- Last gear of a small wheel drive, and the sliding half of its overload clutch. It drives at 0.05 N m and 80 rpm, and slips near 0.08 N m.
- Datum: the clutch face, on the axle's axis; inward is positive.
- Axle: steel hexagon, 3 mm across flats. It must not drive this part directly.
- Clutch dog, acetal, outward of the face: 8.2 mm across, with six radial ridges 0.7 mm high, 2.1 mm wide at the foot, flanks at 40°, from 2.5 to 3.9 mm radius.
- Spring, 5.6 mm outside, pushes outward at +3.35 mm with 13.5 N, and 18.5 N when lifted.
- Pinion, acetal: 10 teeth, module 0.5, shifted +0.25, centre 15.1 mm away, from −1.65 to +2.85 mm. Ratio 5:1.
- Beyond +2.85 mm a neighbouring gear comes within 4.7 mm of the axis. The housing's radius is 13.6 mm.
- Greased; 20,000 a year.

The ratio gives 50 teeth at module 0.5, shifted −0.25 to match the pinion. They are 3 mm wide and stay inside the pinion's length when the gear backs off by 0.7 mm. At slip the tooth force is 0.08 / 0.0125 = 6.4 N, or roughly 11 MPa at the root with a form factor of 0.4.

Both mating parts are acetal, so I mould this one in nylon: unlike plastics wear each other less.

The bore is round, 3.61 mm over the hexagon's 3.46 mm corners. It carries no torque, so the gear slides freely and the clutch cannot bind.

Six grooves in the face take the ridges with 0.05 mm to spare. The hub is 8.2 mm across, which passes the neighbouring gear by 0.6 mm, and its end at 3.35 mm is the spring's seat. The web is 1.35 mm thick; on its outer side the rim stands round a recess that makes room for the dog.

The part in CadQuery (millimetres):

```python
"""Output gear. z runs inward from the clutch face. It is the clutch's sliding half: its round bore carries no torque, so it cannot bind on the axle."""

import math
import cadquery as cq

MODULE = 0.5
OUTPUT_Z = 50
SHIFT = 0.25
BACKLASH = 0.06
CASE_OUT = 48.6
GEAR_W = 3
AXLE_AF = 3
END_FLOAT = 0.25
OUTPUT_X, OUTPUT_HUB_X = 44, 42  # inner faces of the output gear's teeth and hub
DOG_D = 8.2
DOG_T = 3
DOG_TEETH = 6
DOG_RISE = 0.7
DOG_FLANK = 40


def tan(degrees):
    return math.tan(math.radians(degrees))


def polar(radius, degrees):
    return radius * math.cos(math.radians(degrees)), radius * math.sin(math.radians(degrees))


def teeth(count, z0, z1, turn=0.0):
    """Involute teeth of 20 degrees, one of them on +x before the turn; the wheel is shifted in."""
    shift = -SHIFT
    pitch = MODULE * count / 2
    base, root, tip = pitch * math.cos(math.radians(20)), pitch + MODULE * (shift - 1.25), pitch + MODULE * (shift + 1)

    def half_angle(radius):
        pressure = math.acos(min(base / radius, 1))
        return math.degrees((MODULE * (math.pi / 2 + 2 * shift * tan(20)) - BACKLASH / 2) / (2 * pitch) + tan(20) - math.radians(20) - math.tan(pressure) + pressure)

    profile = cq.Workplane("XY", origin=(0, 0, z0))
    for k in range(count):
        middle = turn + 360 * k / count
        rise, fall = [[polar(r, middle + way * half_angle(r)) for r in (root, (root + tip) / 2, tip)] for way in (-1, 1)]
        profile = profile.lineTo(*rise[0]) if k else profile.moveTo(*rise[0])
        profile = profile.threePointArc(rise[1], rise[2]).lineTo(*fall[2]).threePointArc(fall[1], fall[0])
    return profile.close().extrude(z1 - z0)


def dog_teeth(z, grow=0.0):
    """Radial ridges that push the output gear back against its spring when the wheel is held."""
    height = DOG_RISE + grow
    bottom = (2.1 + 4 * grow) / 2
    top = bottom - height / tan(DOG_FLANK)
    ridge = (
        cq.Workplane("YZ", origin=(2.5 - grow, 0, 0))
        .polyline([(-bottom, z), (bottom, z), (top, z + height), (-top, z + height)])
        .close()
        .extrude(DOG_D / 2 - 2.7 + 2 * grow)
    )
    ridges = ridge
    for k in range(1, DOG_TEETH):
        ridges = ridges.union(ridge.rotate((0, 0, 0), (0, 0, 1), 360 * k / DOG_TEETH))
    return ridges


CLUTCH_FACE = CASE_OUT - END_FLOAT - DOG_T
OUTPUT_WEB = CLUTCH_FACE - OUTPUT_X
AXLE_CORNER = AXLE_AF / math.cos(math.radians(30))

hub = CLUTCH_FACE - OUTPUT_HUB_X
gear = (
    teeth(OUTPUT_Z, OUTPUT_WEB - GEAR_W, OUTPUT_WEB, 180 / OUTPUT_Z)
    .cut(cq.Workplane("XY").circle((MODULE * OUTPUT_Z - 4.5) / 2).extrude(-GEAR_W))
    .union(cq.Workplane("XY").circle(DOG_D / 2).extrude(hub))
    .cut(cq.Workplane("XY", origin=(0, 0, -1)).circle((AXLE_CORNER + 0.15) / 2).extrude(hub + 2))
    .cut(dog_teeth(0, 0.05))
)

result = gear
```
